- Carries one outer corner post of a pallet magazine beyond the end of a machine bed.
- Datum: the joint face at the bed's end. x runs outward from it, and depths are measured down from the bed's top.
- Bed side: the outer faces are in line. Its top flange reaches 47 mm outward, and this part continues it.
- Joint plate: 15 mm thick, 70 mm wide, on the inner face at x = 0, from 43 to 167 mm deep.
- Cross tie: 100 mm wide, centred at x = 115 mm. It meets the inner face from 65 to 115 mm deep.
- Post: 40 mm square tube against the outer face, from x = 295 to 335 mm. It starts 95 mm deep and runs up past the top.
- Load: 2.3 kN down at the post.
- Cement dust, indoors.
- One per machine, 12 a year.

This is a short cantilever, so its depth follows the moment. At the joint that is 2.3 kN x 315 mm = 725 N m.

One piece of 8 mm S235 is laser cut and folded once, giving a web and an outward top flange that continue the bed side. The web is 174 mm deep at the joint, which covers the joint plate. It tapers to 72 mm at the post, and the slope still backs the whole end of the cross tie. Counting the web alone, the joint sees 725 N m / 40,400 mm³ = 18 MPa.

The post has to pass the flange, so the flange and its bend are cut away over the last 40 mm. That leaves a flat web 44 mm deep for the post's welds. The moment there is only 2.3 kN x 20 mm = 46 N m, again about 18 MPa.

The part in build123d (millimetres):

```python
"""Far outrigger. The joint face is at x = 320, and the part runs from it toward -x; z points up, with the bed's top at 650."""

from functools import cache
from math import radians, sin, tan
from build123d import *

BED_X0 = 320
BED_TOP = 650
BED_BOTTOM = 280
SIDE_T, SIDE_R, TOP_FLANGE, BOTTOM_FLANGE = 8, 10, 47, 100
MAG_X0, MAG_X1 = 15, 1605
POST = 40
POST_X = (MAG_X0 - 10, MAG_X1 + 10)


def outline(points):
    """A face through corners (x, y) or (x, y, radius)."""
    spots, corners = [Vector(p[0], p[1]) for p in points], []
    for i, p in enumerate(spots):
        r = points[i][2] if len(points[i]) > 2 else 0
        a, b = (spots[i - 1] - p).normalized(), (spots[(i + 1) % len(spots)] - p).normalized()
        half = radians(a.get_angle(b)) / 2
        corners.append((p + a * (r / tan(half)), p + (a + b).normalized() * (r / sin(half) - r), p + b * (r / tan(half))) if r else (p,))
    edges = []
    for here, after in zip(corners, corners[1:] + corners[:1]):
        edges += [Edge.make_three_point_arc(*here)] if len(here) > 1 else []
        edges += [Edge.make_line(here[-1], after[0])] if (here[-1] - after[0]).length > 1e-6 else []
    return Face(Wire(edges))


def folded(path, t, r):
    """The section of a sheet that follows path, its thickness on the left, with inside radius r."""
    p = [Vector(*q) for q in path]
    ways = [(b - a).normalized() for a, b in zip(p, p[1:])]
    right, left = [], []
    for i, q in enumerate(p):
        a, b = ways[max(i - 1, 0)], ways[min(i, len(ways) - 1)]
        turn, off = a.cross(b).Z, q + Vector(-a.Y - b.Y, a.X + b.X) * (t / (1 + a.dot(b)))
        right.append((q.X, q.Y, r + t * (turn > 0) if turn else 0))
        left.append((off.X, off.Y, r + t * (turn < 0) if turn else 0))
    return outline(right + left[::-1])


def prism(face, plane, amount, mode=Mode.ADD):
    extrude(plane * face, amount, dir=plane.z_dir, mode=mode)


def mirrored(shape, plane):
    with BuildPart() as p:
        add(shape)
        mirror(about=plane, mode=Mode.REPLACE)
    return p.part


def side_section():
    """Side plate section: top flange outward, bottom flange inward; the outer face is y = 0."""
    return folded([(-TOP_FLANGE, BED_TOP - SIDE_T), (0, BED_TOP - SIDE_T), (0, BED_BOTTOM), (BOTTOM_FLANGE, BED_BOTTOM)], SIDE_T, SIDE_R)


@cache
def make_near_outrigger():
    x0, x1 = POST_X[0] - POST / 2, POST_X[0] + POST / 2
    neck = BED_TOP - SIDE_T - SIDE_R - 10
    with BuildPart() as p:
        prism(side_section(), Plane.YZ.offset(x0), BED_X0 - x0)
        with BuildSketch(Plane.XZ):
            add(outline([(x0, 578), (x1, 578), (BED_X0, 476), (BED_X0, BED_TOP), (x1, BED_TOP), (x1, neck), (x0, neck)]))
        extrude(amount=BOTTOM_FLANGE, both=True, mode=Mode.INTERSECT)
    return p.part


@cache
def make_far_outrigger():
    return mirrored(make_near_outrigger(), Plane.XZ)


result = make_far_outrigger()
```
